Each of the twelve slots in a motor's stator needs insulation between the steel and the enamelled wire. The motor runs from a 560 V link, and its winding may reach 155 °C.

The stack is 110 mm long. Its teeth are 7.5 wide and 30° apart. A slot's floor is two flats, each square to its tooth and 41 from the axis, that meet in the middle. Under the teeth's tips the slot starts about 26.8 from the axis, with corners of 0.8 radius. Its mouth is 3.2 wide, and a winding needle of 2.5 must pass it.

At both ends, insulators arch over the teeth, 7.5 wide, with flanks that are straight for 3.2 mm. The liner goes in endwise before winding, and a wedge later closes the mouth against it. That makes 60,000 liners a year.

A sheet liner takes less of the slot than a moulded one, and copper space is what the slot is for. I use 0.25 mm laminate, PET film between aramid papers, which suits 155 °C. A steel-rule die cuts the blanks, and they are folded hot over a form.

Five folds follow the slot: one in the middle of the floor, one at each floor corner and one under each tooth tip. The two lips end at the edges of the mouth, so they cover the tips' undersides and still leave 3.0 mm to the needle. The wedge then rests on them.

The liner is 116 long. It stands out 3 mm at each end, beside the straight flanks of the arches, so the wire meets no steel edge and a surface discharge has 3 mm to cross.

The model, in build123d:

```python
"""Slot liner."""

from math import cos, radians, sin
from build123d import *

SHEET, SHEETS = 0.5, 220  # with their bonding varnish
STACK = SHEET * SHEETS
TEETH = 12
TOOTH_PITCH = 360 / TEETH
STATOR_BORE = 50
TOOTH_W, TIP_AT, TIP_SLOPE, SLOT_AT, SLOT_OPEN, SLOT_R = 7.5, 26.8, 0.6, 41, 3.2, 0.8
FILM, FILM_OVER = 0.25, 3


def polar(r, angle):
    return r * cos(radians(angle)), r * sin(radians(angle))


def turned(point, angle):
    (c, s), (x, y, *rest) = polar(1, angle), point
    return (x * c - y * s, x * s + y * c, *rest)


def four(x, y):
    return [(x, y), (-x, y), (-x, -y), (x, -y)]


def inset(corners, depth):
    """The same outline, lying further in."""
    moved = []
    for before, (x, y, r), after in zip(corners[-1:] + corners, corners, corners[1:] + corners):
        a, b = (Vector(x, y) - Vector(before[:2])).normalized(), (Vector(after[:2]) - Vector(x, y)).normalized()
        shift = Vector(0, 0, depth).cross(a + b) / (1 + a.dot(b))
        moved.append((x + shift.X, y + shift.Y, r - depth if a.cross(b).Z > 0 else r + depth))
    return moved


def rounded_polygon(corners):
    """A face from corners (x, y) or (x, y, radius)."""
    with BuildSketch(mode=Mode.PRIVATE) as sketch:
        with BuildLine():
            Polyline(*[c[:2] for c in corners], close=True)
        make_face()
        for x, y, radius in (c for c in corners if len(c) == 3):
            fillet(sketch.vertices().sort_by_distance((x, y, 0))[0], radius)
    face = sketch.sketch.face()
    return face if face.normal_at().Z > 0 else -face


SLOT_HALF = TOOTH_PITCH / 2
SLOT_APEX = SLOT_AT / cos(radians(SLOT_HALF))


def slot_outline(mouth=STATOR_BORE / 2 - 1):
    """The slot that lies on the X axis, from its mouth round to its mouth."""
    flank = [turned((r, -TOOTH_W / 2, SLOT_R), SLOT_HALF) for r in (SLOT_AT, TIP_AT)]
    side = [*flank, (flank[1][0] - TIP_SLOPE, SLOT_OPEN / 2), (mouth, SLOT_OPEN / 2)]
    return [(x, -y, *r) for x, y, *r in side[::-1]] + [(SLOT_APEX, 0, SLOT_R)] + side


LINER_L = STACK + 2 * FILM_OVER
(TIP_ROOT_X, TIP_ROOT_Y, _), (TIP_END_X, TIP_END_Y) = slot_outline()[-3:-1]  # the underside of a tooth's tip, from the flank to the slot's mouth
TIP_LEAN = (TIP_ROOT_X - TIP_END_X) / (TIP_ROOT_Y - TIP_END_Y)


def liner_section():
    """Film against the floor and both flanks of a slot and under the teeth's tips."""
    wall = slot_outline()[1:-1]
    with BuildSketch(mode=Mode.PRIVATE) as film:
        add(rounded_polygon(wall))
        add(rounded_polygon(inset([(x, y, SLOT_R) for x, y, *_ in wall], FILM)), mode=Mode.SUBTRACT)
        add(rounded_polygon([(TIP_END_X + u, v * (TIP_END_Y - u * TIP_LEAN)) for u, v in four(1, 1)]), mode=Mode.SUBTRACT)
    return film.sketch.face()


with BuildPart() as liner:
    extrude(liner_section(), LINER_L)

result = liner.part
```
